Floor plate of a patrol robot; it carries the lift and the bumper's guides. Datum: the drive axle's middle, x forward, y left.
- It lies on two mild steel cross tubes, 30 wide, at x −185 and 125. The side tubes' inner faces are at y ±183.
- Lift: four feet, 20 across, for M6 screws from below, at (−86, ±68) and (94, ±46). They bring 700 N down at x −18, bumps included.
- Four bumper guides, 35 × 54, start at x 70 and 150, at y ±155. Each has two M5 screws from above, 17.5 ahead of its rear face and 42 apart.
- An amplifier with M4 screws at (−141, ±54).
- The lift's belt runs just above, round 37 mm pulleys at x −18 and 92. It is changed from below, and a hand key reaches the screw at (−18, 0).
- Outdoors, under a cover. 100 a year.

The plate must join the lift and four guides to two steel tubes, and still let a hand through to the belt. Mild steel welds straight to the tubes, and a laser cuts the whole outline with every hole in one go.

The shape follows the loads. A spine 184 wide runs under the lift and narrows to 140 at the amplifier. Wings reach out to y ±183 only under the guides.

The opening runs from x −65 to 108. It is 100 wide at the screw and 60 at the motor's pulley, with 12 mm corners.

Beside it, two strips of 42 × 3 remain. With the plate resting freely on the tubes, 700 N bends them with 23 Nm: 23,000 / 126 mm³ = 183 MPa, under the steel's 235. The welded ends lower that.

The guide and amplifier holes are sized for clinch nuts (6.4 and 5.4), so their screws go in from above. The feet have plain 6.6 holes.

The part in OpenSCAD (millimetres):

```openscad
/*
Floor. A spine under the lift, with wings under the bumper guides.

x and y run from the drive axle's middle, but z runs up from the ground, 218 below it: the plate lies at z 152 to 155.
*/

$fn = 96;
eps = 0.5;

SIDES = [-1, 1];  // right, left
SHEET = 2;  // covers and brackets
PANEL = 3;  // plates that carry boxes
TUB_W = 215;
BELLY_Z = 120;
ARM_Y = 155;
GUIDE_X = 150;
REAR_GUIDE_X = 70;
GUIDE = [35, 54, 52];
GUIDE_SCREWS = 42;
TUBE = 30;
RAIL_Y = TUB_W - SHEET - TUBE / 2;
LOW_Z = BELLY_Z + SHEET + TUBE / 2;
MID_POST_X = -185;
FLOOR_X = [MID_POST_X - TUBE / 2, GUIDE_X + GUIDE[0]];
FLOOR_Z = LOW_Z + TUBE / 2 + PANEL;
CROSS_L = 2 * RAIL_Y - TUBE;
EAR = 12;
AMPLIFIER = [96, 46, 28];
AMPLIFIER_X = -141;  // its length lies across the floor
MAST_X = -18;
LIFT_FEET = [for (p = [[-68, 68], [112, 46]], s = SIDES) [p[0], s * p[1]]];
CLEAR_M6 = 6.6;
CLINCH_M4 = 5.4;  // shank
CLINCH_M5 = 6.4;

half = [
    [FLOOR_X[0], 70],
    [-120, 70],
    [-100, 92],
    [REAR_GUIDE_X - 25, 92],
    [REAR_GUIDE_X - 5, CROSS_L / 2],
    [FLOOR_X[1], CROSS_L / 2]
];
hatch = [[-65, 50], [55, 50], [75, 30], [108, 30]];  // the lift's belt is changed through it

// A polygon from its left half, mirrored to the right, with all corners of radius r.
module outline(points, r) {
    offset(r = -r) offset(r = 2 * r) offset(delta = -r)
        polygon(concat(
            [for (p = points) [p[0], -p[1]]],
            [for (i = [len(points) - 1 : -1 : 0]) points[i]]
        ));
}

module holes(points, d) {
    for (p = points)
        translate([p[0], p[1], -eps])
            cylinder(d = d, h = PANEL + 2 * eps);
}

module floor_plate() {
    difference() {
        linear_extrude(PANEL) outline(half, 3);

        translate([0, 0, -eps])
            linear_extrude(PANEL + 2 * eps) outline(hatch, 12);

        translate([MAST_X, 0, 0]) holes(LIFT_FEET, CLEAR_M6);

        for (side = SIDES, x = [GUIDE_X, REAR_GUIDE_X])
            translate([x, side * ARM_Y, 0])
                holes([for (s = SIDES) [GUIDE[0] / 2, s * GUIDE_SCREWS / 2]], CLINCH_M5);

        holes([for (s = SIDES) [AMPLIFIER_X, s * (AMPLIFIER[0] + EAR) / 2]], CLINCH_M4);
    }
}

translate([0, 0, FLOOR_Z - PANEL]) floor_plate();
```
